Upper half of a handset for children of eight and up, held in both hands and often dropped. Datum: midway between the thumb sticks, on the table under the handset; +y points away from the player.

The lower half ends at z = 11. Its rim has corners at (±18.5, -26), (±41.5, -43.5), (±53.5, -42.5), (±65, -20), (±56.5, 7) and (±36.5, 27.5), rounded to 5 mm. At the back, between x = ±15.7, a raised panel brings it out by 1 mm, to y = -27. Screws, 2.2 × 6.5, come up at (±48, -27) and (±45.5, 5) through collars with a seat at z = 18.5, 4.9 mm across; 5 mm of each screw stands above it.

The sticks pivot at (±28.5, 0, 24) under domes of 8.8 mm radius and rock by 12 degrees. Their caps, 14 mm across, then dip to z = 31.3. A 3 mm lamp stands at (0, 14), up to z = 30.2. A switch lever, 2 × 1.5 mm, moves by 2 mm in x at the centre. 200,000 a year.

ABS, moulded with a 1.6 mm wall: tough enough for drops, and the visible face comes finished from the tool.

The top lies at z = 31, just under the dipping stick caps. Behind y = -10 it falls away at 11 degrees, so the thumbs come down onto the sticks and the grips fill the palms. The sides stand nearly upright to z = 20 and then slope inward, which spares the hands an edge. A panel between the grips stands 1 mm proud, and a shallow scoop surrounds the lamp. The panel is hollowed from inside to the same 1.6 mm as the rest: if the inside did not follow it, the wall there would be 2.6 mm at the back and up to 2.8 mm on top, and might sink visibly.

The stick holes are 15.5 mm. The domes leave a gap inside the rim of 0.8 mm at rest and 1.1 mm when rocked, so fingertips stay out. The lamp has a 3.4 mm hole and the switch a 6 × 3 mm slot.

Four bosses, about 4.7 mm at their ends, drop into the collars and line up the two halves. They are cored at 1.7 mm for the screws, to 7.5 mm depth under the falling grips and 10.5 mm at the front pair.

The model, in CadQuery:

```python
"""Pad top."""

from math import radians, tan
import cadquery as cq

DRAFT = 0.6  # degrees, on the bosses and their screw holes
SMALL_PILOT = 1.7
SMALL_BOSS = 4.8
WALL = 1.5
PAD_OUTLINE = [(18.5, -26), (41.5, -43.5), (53.5, -42.5), (65, -20), (56.5, 7), (36.5, 27.5)]
PAD_TOP_OUTLINE = [(20, -16), (43, -33), (50, -32), (58.5, -18.5), (51.5, 5), (34.5, 22.5)]
PAD_CORNER, PAD_WALL = 5, 1.6
PAD_SEAM = 11
PAD_RIM = 20
PAD_Z = 31
GRIP_FROM, GRIP_SLOPE = -10, 11  # the top falls away over the grips
PANEL_OUTLINE, PANEL_PROUD = [(16.5, -30), (11.5, -12)], 1
SCOOP_OUTLINE, SCOOP_SLOPE = [(9, 10), (23, 30)], 11
STICK_X = 28.5
STICK_HOLE = 15.5
LAMP_Y = 14
PAD_SWITCH_SLOT = (6, 3)
PAD_SCREWS, PAD_SCREW_DEPTHS, PAD_WELL_Z = [(48, -27), (45.5, 5)], (7.5, 10.5), 17


def both(*places):
    """Each place, and its mirror image across x = 0."""
    return [(side * x, y) for x, y in places for side in (1, -1)]


def whole(half):
    """A symmetric outline from its right half."""
    return [*half, *[(-x, y) for x, y in reversed(half) if x]]


def lean(height, draft=DRAFT):
    return abs(height) * tan(radians(draft))


def inset(points, by):
    """A counter-clockwise outline with each side moved inward."""
    corners, moved = [cq.Vector(*p) for p in points], []
    for before, at, after in zip(corners[-1:] + corners, corners, corners[1:] + corners[:1]):
        a, b = (cq.Vector(-way.y, way.x).normalized() for way in (at - before, after - at))
        moved.append((at + (a + b) * (by / (1 + a.dot(b)))).toTuple()[:2])
    return moved


def lofted(*sections):
    """A ruled solid through sections of (outline, z, corner radius)."""
    wires = []
    for points, z, corner in sections:
        wire = cq.Wire.makePolygon([cq.Vector(x, y, z) for x, y in points], close=True)
        if corner:
            wire = wire.fillet2D(corner, wire.Vertices())
        wires.append(wire)
    return cq.Workplane(obj=cq.Solid.makeLoft(wires, True))


def prism(points, root, tip, draft=DRAFT, corner=0):
    """An outline at height root, drawn up or down to tip with draft."""
    return lofted((points, root, corner), (inset(points, lean(tip - root, draft)), tip, corner))


def post(at, d, root, tip, draft=DRAFT):
    """A round boss, or the core of a bore: d at height root, with draft toward tip."""
    way = cq.Vector(0, 0, 1 if tip > root else -1)
    return cq.Solid.makeCone(d / 2, d / 2 - lean(tip - root, draft), abs(tip - root), cq.Vector(*at, root), way)


def mouth(at, d, z, into, size=0.3):
    """The lead-in of a hole that runs from z up (into = 1) or down (-1)."""
    return post(at, d + 2 * size, z, z + into * size, 45)


def screw_hole(at, d, start, end):
    """A cored hole for a thread-forming screw: with draft, and d at half its depth."""
    wide = d + lean(end - start)
    return post(at, wide, start, end).fuse(mouth(at, wide - 0.1, start, 1 if end > start else -1))


def pad_section(outline, by, z):
    return inset(whole(outline), by), z, PAD_CORNER - by / 2


def pad_loft(wall):
    """Side and chamfer of the upper shell."""
    rise = (PAD_Z - PAD_RIM - 0.6 * wall) / (PAD_Z - PAD_RIM)
    top = [(x + (u - x) * rise, y + (v - y) * rise) for (x, y), (u, v) in zip(PAD_OUTLINE, PAD_TOP_OUTLINE)]
    return lofted(
        pad_section(PAD_OUTLINE, wall, PAD_SEAM),
        pad_section(PAD_OUTLINE, wall + lean(PAD_RIM - PAD_SEAM, 1), PAD_RIM - 0.4 * wall),
        pad_section(top, wall, PAD_Z - wall),
    )


def pad_top_body(wall):
    """The upper shell as one solid; with a wall, the room inside."""
    above_grips = (
        cq.Workplane("XY")
        .box(200, 200, 30, centered=(True, True, False))
        .rotate((0, 0, 0), (1, 0, 0), GRIP_SLOPE)
        .translate((0, GRIP_FROM, PAD_Z - wall))
    )
    # the raised panel between the grips runs up the back and over the top, and the room inside follows it
    panel = (
        pad_loft(wall)
        .translate((0, -PANEL_PROUD, 0))
        .intersect(prism(inset(whole(PANEL_OUTLINE), wall), PAD_SEAM, PAD_Z + 1, 2))
    )
    scoop = (
        prism(inset(whole(SCOOP_OUTLINE), -wall / 2), 0, 8, -35, 2)
        .translate((0, -SCOOP_OUTLINE[0][1], 0))
        .rotate((0, 0, 0), (1, 0, 0), -SCOOP_SLOPE)
        .translate((0, SCOOP_OUTLINE[0][1], PAD_Z - 0.5 - wall))
    )
    return pad_loft(wall).cut(above_grips).union(panel).cut(scoop)


PAD_BOSS_Z = PAD_WELL_Z + WALL

room = pad_top_body(PAD_WALL)
for at in both(*PAD_SCREWS):
    room = room.cut(post(at, SMALL_BOSS + 0.2, PAD_Z, PAD_BOSS_Z))

shell = pad_top_body(0).cut(room)
for place, depth in zip(PAD_SCREWS, PAD_SCREW_DEPTHS):
    for at in both(place):
        shell = shell.cut(screw_hole(at, SMALL_PILOT, PAD_BOSS_Z, PAD_BOSS_Z + depth))

round_holes = (
    cq.Workplane("XY", origin=(0, 0, PAD_Z))
    .pushPoints(both((STICK_X, 0)))
    .circle(STICK_HOLE / 2)
    .moveTo(0, LAMP_Y)
    .circle(1.7)
    .extrude(-5)
)
switch_slot = (
    cq.Workplane("XY", origin=(0, 0, PAD_Z))
    .rect(*PAD_SWITCH_SLOT)
    .extrude(-5)
    .edges("|Z")
    .fillet(0.4)
)

result = shell.cut(round_holes).cut(switch_slot)
```
